Front cover of a robot hand's palm. Datum: centre of the wrist face, z to the fingertips, x to the little finger, palm facing -y. It meets a back cover at y = 0.

- Fixed to a metal plate whose front is at y = 3.5: M2.5 screws from the front at (x, z) = (-19.4, 112), (-0.3, 112.1), (18.8, 108.7), and one from behind at (-2, 42.6).
- Four finger drives, 12 mm wide and reaching y = -10, hang from knuckles at x = -30.6, -10.2, 10.2, 30.6 and z = 133.5, 139, 134, 128.5, fanned -4.5, 0, 4 and 6°. Each must come out with the cover in place.
- Wrist neck 27 mm across, up to z = 25. Just below the cover, at z = 13.9, it has a flare 33 mm across, which the cover's skin carries on.
- The thumb passes at x below -15, z 21 to 75.
- The back cover's tongue, 1.2 mm high, lies 1.05 to 1.75 mm inside the skin, z 22 to 105.
- Room: 98 mm wide, and 24 mm deep in front of y = 0.
- Held objects press with about 32 N, on a rubber pad 1 mm thick that is bonded to the front.
- 500 a year, in a visible finish.

The cover carries only the 32 N of a held object, so it can be a thin skin, and its curved, open shape suits moulding in PC-ABS at 500 a year. The wall is 1.8 mm and the mould opens straight along the palm's normal.

The side walls lean 1.5°. The finger openings are formed where the mould halves shut on each other, so they lean 3.5°: 16.2 mm wide at the parting and 14.8 mm at the front. Even there a 12 mm drive passes.

The thumb's opening leans 1.5° too. Where it runs down the side wall, its edges at z = 20.8 and 75.5 follow the mould's way for up to 10 mm, and without lean they would drag as the mould opens. So the upper edge falls back by about 0.3 mm toward the front and the shorter lower one by about 0.2 mm, and the opening widens that way.

Three 5 mm tubes reach back to the plate, so the front screws clamp on solid columns and don't bend the skin. A thicker boss at (-2, 42.6) takes a heat-set M2.5 insert for the screw from behind, which keeps this cover on when the front screws are out. The rim is rebated along both sides for the back cover's tongue, with 0.2 mm of play. A raised bead on the front gives the bonded rubber pad an edge to lie against.

CAD program (CadQuery, mm):

```python
"""Palm shell."""

import math
import cadquery as cq

DRAFT, SHUT_OFF = 1.5, 3.5  # lean of the side walls and the thumb's opening (the top and the floor lean half as much), and of edges along which the halves of a mould shut on each other
NECK_FLARE_D = 33
NECK_BOSS_D = 27
PALM_BASE, WALL, SHELL_FILLET, PAD_T = 14, 1.8, 0.8, 1
PALM = [(12, 21, 14.2, 15.8, 3.5), (14, 26.5, 15.4, 16.2, 3.5), (18, 34, 17.7, 16.5, 3.6), (22, 37.8, 19.5, 16.6, 3.7), (28, 40, 20.3, 16.6, 3.8),
        (38, 41.7, 20.4, 16.6, 3.8), (55, 42.7, 20.4, 16.6, 3.8), (75, 42.9, 20.4, 16.6, 3.8), (95, 42.4, 20.4, 16.4, 4), (110, 41.6, 20.3, 15, 5),
        (124, 41.2, 20, 12.8, 6.5), (139, 41, 19.6, 9.2, 7)]
FRONT_FULLNESS, TOP_EDGE_R = 2.7, 1.2
NECK_BLEND = [(NECK_FLARE_D / 2, PALM_BASE), (18.6, 18), (19.6, 24)]  # radius and z: the neck's flare runs out in the palm's front
PALM_TOP = [(-46, 111), (-40, 113.3), (-26, 118), (-5, 120.4), (20.5, 116.2), (38, 109.5), (46, 105.8)]  # x, z
SLOT_HALF, SLOT_FRONT, SLOT_SPAN = 8.1, -11.6, (-23, -11)  # a finger is drawn out with its cylinder through its opening, which narrows from the parting to its front
LIP_H = 1.2
LIP_OUT = 1.05
LIP_PLAY = 0.2
LIP_SPAN = (22, 105)
THUMB_NOTCH = [(-48, 75.5), (-33, 75.5), (-22.5, 71), (-16.5, 61.5), (-14.6, 49), (-15.2, 36), (-17.5, 26), (-22, 21.3), (-32, 20.8), (-48, 20.8)]
NOTCH_BAR = 5.5  # height of the wall that stays beside the thumb's opening
PAD_EDGE = [(-48, 100), (-30, 101.5), (-17.8, 102), (-5, 100.9), (7.6, 98.8), (13, 96.4), (16.3, 92), (18, 86), (20.4, 69), (22.4, 54.5), (24, 49),
            (27.2, 45.2), (34, 41.2), (41, 38), (48, 36.5)]
BEAD = [(-0.8, -0.7), (2.9, -0.7), (0.1, PAD_T), (-0.8, PAD_T)]  # section of the raised edge: up from the pad, out of the skin
PALM_SCREWS = [(-19.4, 112), (-0.3, 112.1), (18.8, 108.7)]  # they clamp both shells to the frame
SHELL_SCREW = (-2, 42.6)  # holds the palm shell's foot from behind the frame
TUBE_D = 5
INSERT_D, INSERT_L = 3.5, 4  # heat-set insert M2.5
FRAME_FRONT = 3.5
FINGERS = {"index": (-30.6, 133.5, -4.5), "middle": (-10.2, 139, 0), "ring": (10.2, 134, 4), "little": (30.6, 128.5, 6)}  # x, z, fan


def curved(y, *runs):
    """A front view at y, bounded by smooth curves through the runs of points, joined by straight lines."""
    view = cq.Workplane("XZ", origin=(0, y, 0)).spline(runs[0])
    for run in runs[1:]:
        view = view.lineTo(*run[0])
        if len(run) > 1:
            view = view.spline(run)
    return view.close()


def rank(keys, key):
    """How many of the rising keys do not exceed key."""
    low, high = 0, len(keys)
    while low < high:
        middle = (low + high) // 2
        if key < keys[middle]:
            high = middle
        else:
            low = middle + 1
    return low


def distances(points):
    """The way along a polyline to each of its points."""
    run = [0]
    for a, b in zip(points, points[1:]):
        run.append(run[-1] + math.dist(a, b))
    return run


def smooth(rows, count):
    """So many rows at even steps, on curves that pass through the given rows and never overshoot them."""
    steps = [math.dist(a[:4], b[:4]) for a, b in zip(rows, rows[1:])]
    rates = [[(v - u) / h for u, v in zip(a, b)] for a, b, h in zip(rows, rows[1:], steps)]
    slopes = [rates[0], *([2 * p * q / (p + q) if p * q > 0 else 0 for p, q in zip(a, b)] for a, b in zip(rates, rates[1:])), rates[-1]]
    starts, out = distances([row[:4] for row in rows]), []
    for i in range(count):
        s = i * starts[-1] / (count - 1)
        k = min(rank(starts, s), len(steps)) - 1
        t, h = (s - starts[k]) / steps[k], steps[k]
        out.append([(1 + 2 * t) * (1 - t) ** 2 * a + t * (1 - t) ** 2 * h * p + t * t * (3 - 2 * t) * b + t * t * (t - 1) * h * q
                    for a, b, p, q in zip(rows[k], rows[k + 1], slopes[k], slopes[k + 1])])
    return out


def between(rows, keys, key):
    """The row at key, where keys rise along the rows."""
    k = max(min(rank(keys, key), len(rows) - 1), 1)
    t = (key - keys[k - 1]) / (keys[k] - keys[k - 1])
    return [a + (b - a) * t for a, b in zip(rows[k - 1], rows[k])]


def arch(half, high, fullness, count, lean=0.0):
    """Points at even steps over half a superellipse, from +half to -half; lean is its draft."""
    fine = []
    for k in range(401):
        rise, side = math.sin(k * math.pi / 400) ** (2 / fullness) if 0 < k < 400 else 0, math.cos(k * math.pi / 400)
        fine.append(((half - lean * high * rise) * math.copysign(abs(side) ** (2 / fullness), side), high * rise))
    run = distances(fine)
    return [between(fine, run, run[-1] * k / count) for k in range(count + 1)]


def bore(origin, d, depth, sink, sunk):
    """What a drill takes away along +Y, with a 90 degree countersink of diameter sink."""
    section = [(0, -sunk), (sink / 2, -sunk), (sink / 2, 0), (d / 2, (sink - d) / 2), (d / 2, depth), (0, depth)]
    return cq.Workplane("XY", origin=origin).polyline(section).close().revolve(360, (0, 0, 0), (0, 1, 0))


CLEAR = {1.6: 1.8, 2: 2.2, 2.5: 2.7, 3: 3.4}  # clearance holes
SINK = {1.6: 2.5, 2: 4.5, 2.5: 4.8}  # countersinks
KNUCKLES = {name: cq.Location(cq.Vector(x, 0, z), cq.Vector(0, 1, 0), fan) for name, (x, z, fan) in FINGERS.items()}
PALM_ROWS = smooth(PALM, 43)


def palm_row(z, inset=0.0):
    """Half width and front depth at z, inset square to the skin."""
    keys = [r[0] for r in PALM_ROWS]
    row, below, above = (between(PALM_ROWS, keys, z + dz) for dz in (0, -1.5, 1.5))
    return [row[i] - inset * math.hypot(1, (above[i] - below[i]) / 3) for i in (1, 2)]


def palm_skin(inset=0.0, past=0.0):
    """The front half of the palm, reaching so far past the parting."""
    sections, lean = [], math.tan(math.radians(DRAFT))
    for z, *_ in PALM_ROWS:
        half, front = palm_row(z, inset)
        points = [cq.Vector(x, past - y, z) for x, y in arch(half, front + past, FRONT_FULLNESS, 18, lean)]
        step = (points[1] - points[0]).Length
        ways = [cq.Vector(-lean, way, 0).normalized() * step for way in (-1, 1)]
        sections.append(cq.Wire.assembleEdges([
            cq.Edge.makeSpline(points, tangents=ways, parameters=list(range(19)), scale=False),
            cq.Edge.makeLine(points[-1], points[0]),
        ]))
    return cq.Workplane(obj=cq.Solid.makeLoft(sections))


def palm_surface(x, z, inset=0.0):
    """The y of the skin at (x, z)."""
    half, front = palm_row(z, inset)
    points = arch(half, front, FRONT_FULLNESS, 120, math.tan(math.radians(DRAFT)))[::-1]
    return -between(points, [p[0] for p in points], x)[1]


def tapered(root, tip):
    """One front view that runs into another."""
    return cq.Workplane(obj=cq.Solid.makeLoft([root.val(), tip.val()], True))


def shut_off(height):
    """How far an edge leans over this height, where the halves of a mould shut along it."""
    return height * math.tan(math.radians(SHUT_OFF))


def palm_view(y, inset):
    return curved(y, [(x, z - inset) for x, z in PALM_TOP], [(PALM_TOP[-1][0], PALM_BASE + inset)], [(PALM_TOP[0][0], PALM_BASE + inset)])


def palm_bounds(inset):
    """The palm's front view, drawn through its front half with draft."""
    lean = math.tan(math.radians(DRAFT / 2))
    return tapered(palm_view(3, inset - 3 * lean), palm_view(-25, inset + 25 * lean))


def rim_strip(y, sign, span, outer, inner):
    """A strip along the parting line, between two insets from the skin."""
    heights = [span[0] + (span[1] - span[0]) * k / 20 for k in range(21)]
    return curved(y, [(sign * palm_row(z, outer)[0], z) for z in heights], [(sign * palm_row(z, inner)[0], z) for z in heights[::-1]])


def notch_view(y, more=0.0):
    """The front view of the thumb's opening, with its top, foot and inner edge so much further out."""
    top, foot = THUMB_NOTCH[0][1], THUMB_NOTCH[-1][1]
    half = (top - foot) / 2
    u, v = max(x for x, _ in THUMB_NOTCH) - half, foot + half  # it grows about this point
    points = [(x + more * (x - u) / half, z + more * (z - v) / half) for x, z in THUMB_NOTCH]
    return curved(y, points[1:-1], points[-1:], points[:1])


def thumb_notch():
    """It widens toward the palm's front, where the mould's front half draws out of it."""
    return tapered(notch_view(-NOTCH_BAR), notch_view(-30, (30 - NOTCH_BAR) * math.tan(math.radians(DRAFT))))


def palm_blank(inset, past=0.0):
    """The front half of the palm, solid, so far inside its skin."""
    return palm_skin(inset, past).intersect(palm_bounds(inset))


def palm_hollow():
    """The room inside the shell, with round corners at the floor and under the palm's top."""
    return palm_blank(WALL, 1).edges().filter(lambda edge: edge.Center().y < -2).fillet(SHELL_FILLET)


def neck_blend(inset=0.0):
    """The swelling over the neck, so far inside its skin."""
    foot, middle, top = [(r - inset, z) for r, z in NECK_BLEND]
    return (
        cq.Workplane("XZ")
        .moveTo(*foot)
        .threePointArc(middle, top)
        .lineTo(0, top[1])
        .lineTo(0, foot[1])
        .close()
        .revolve(180, (0, 1, 0), (0, 0, 0))
        .intersect(palm_bounds(inset))
    )


def neck_hole():
    return cq.Solid.makeCone(NECK_BOSS_D / 2 + 0.2, NECK_BOSS_D / 2 + 0.21, WALL + 1.5, cq.Vector(0, 0, PALM_BASE - 1), cq.Vector(0, 0, 1))


def boss(x, z, y, d):
    """A screw boss from y out to the middle of the shell's wall."""
    height = abs(palm_surface(x, z, WALL / 2.5) - y)
    return cq.Solid.makeCone(d / 2, d / 2 + height * 0.012, height, cq.Vector(x, y, z), cq.Vector(0, -1, 0))


def palm_normal(x, z):
    slope = lambda dx, dz: (palm_surface(x + dx, z + dz) - palm_surface(x - dx, z - dz)) / 0.4
    return cq.Vector(slope(0.2, 0), -1, slope(0, 0.2)).normalized()


def pad_bead():
    """The raised edge that the palm pad lies against."""
    edge = cq.Edge.makeSpline([cq.Vector(x, z, 0) for x, z in PAD_EDGE])
    seen = [(p.x, p.y) for p in edge.positions([k / 600 for k in range(601)]) if abs(p.x) < palm_row(p.y)[0] - 0.35]
    fine = [(x, palm_surface(x, z), z, *palm_normal(x, z).toTuple()) for x, z in seen]
    ends = [(math.copysign(palm_row(z)[0] - 0.05, x), 1, z, math.copysign(1, x), 0, 0) for x, z in (seen[0], seen[-1])]
    fine = [ends[0], *fine, ends[1]]
    run = distances([row[:3] for row in fine])
    sections = []
    for s in (run[-1] * k / 56 for k in range(57)):
        here, before, after = (between(fine, run, s + ds) for ds in (0, -1, 1))
        out = cq.Vector(*here[3:]).normalized()
        up = out.cross(cq.Vector(*after[:3]) - cq.Vector(*before[:3])).normalized()
        sections.append(cq.Wire.makePolygon([cq.Vector(*here[:3]) + up * u + out * v for u, v in BEAD], close=True))
    behind = cq.Workplane("ZX").box(400, 200, 20, centered=(True, True, False))
    return cq.Workplane(obj=cq.Solid.makeLoft(sections)).cut(behind)


def palm_screw_seat(x, z):
    """The y of a palm screw's head: flush at the low side of the skin."""
    return palm_surface(x + math.copysign(SINK[2.5] / 2, x), z) + 0.15


def insert_hole(x, z, y):
    """The insert's seat in the boss that starts at y, and the room behind it as far as the shell's wall."""
    depth, start, way = abs(palm_surface(x, z, WALL) - y), cq.Vector(x, y, z), cq.Vector(0, -1, 0)
    seat = cq.Solid.makeCone(INSERT_D / 2 + 0.02, INSERT_D / 2 - 0.02, INSERT_L, start, way)
    return seat.fuse(cq.Solid.makeCone(1.5, 1.5 - 0.01 * depth, depth, start, way))


def screw_tube_bore(x, z):
    start = palm_screw_seat(x, z) + 1.2
    return cq.Solid.makeCone(CLEAR[2.5] / 2, CLEAR[2.5] / 2 + 0.2, FRAME_FRONT - start, cq.Vector(x, start, z), cq.Vector(0, 1, 0))


def slot_view(y):
    half, low, high = SLOT_HALF + shut_off(y), SLOT_SPAN[0] - shut_off(y - SLOT_FRONT), SLOT_SPAN[1] + shut_off(y)
    return cq.Workplane("XZ", origin=(0, y, 0)).polyline([(-half, low), (half, low), (half, high), (-half, high)]).close()


def finger_slots():
    slot = tapered(slot_view(1), slot_view(SLOT_FRONT)).val()
    return [slot.moved(place) for place in KNUCKLES.values()]


shell = (
    palm_blank(0)
    .edges()
    .filter(lambda edge: edge.Center().y < -WALL)
    .sort(lambda edge: edge.Center().z)[-1]
    .fillet(TOP_EDGE_R)
    .union(pad_bead())
    .union(neck_blend())
    .cut(palm_hollow())
    .cut(neck_blend(WALL + 0.1))
    .cut(thumb_notch())
    .cut(neck_hole())
)
for slot in finger_slots():
    shell = shell.cut(slot)

shell = shell.union(boss(*SHELL_SCREW, FRAME_FRONT, 2 * INSERT_D))
for x, z in PALM_SCREWS:
    shell = shell.union(boss(x, z, FRAME_FRONT, TUBE_D))
shell = shell.cut(insert_hole(*SHELL_SCREW, FRAME_FRONT))
for x, z in PALM_SCREWS:
    shell = shell.cut(screw_tube_bore(x, z))

for sign in (-1, 1):
    strip = rim_strip(1, sign, (LIP_SPAN[0] - 0.5, LIP_SPAN[1] + 0.5), LIP_OUT - LIP_PLAY, WALL + 1)
    shell = shell.cut(strip.extrude(1 + LIP_H + 0.2))
for x, z in PALM_SCREWS:
    shell = shell.cut(bore((x, palm_screw_seat(x, z), z), CLEAR[2.5], 1.2, SINK[2.5], sunk=3))

result = shell
```
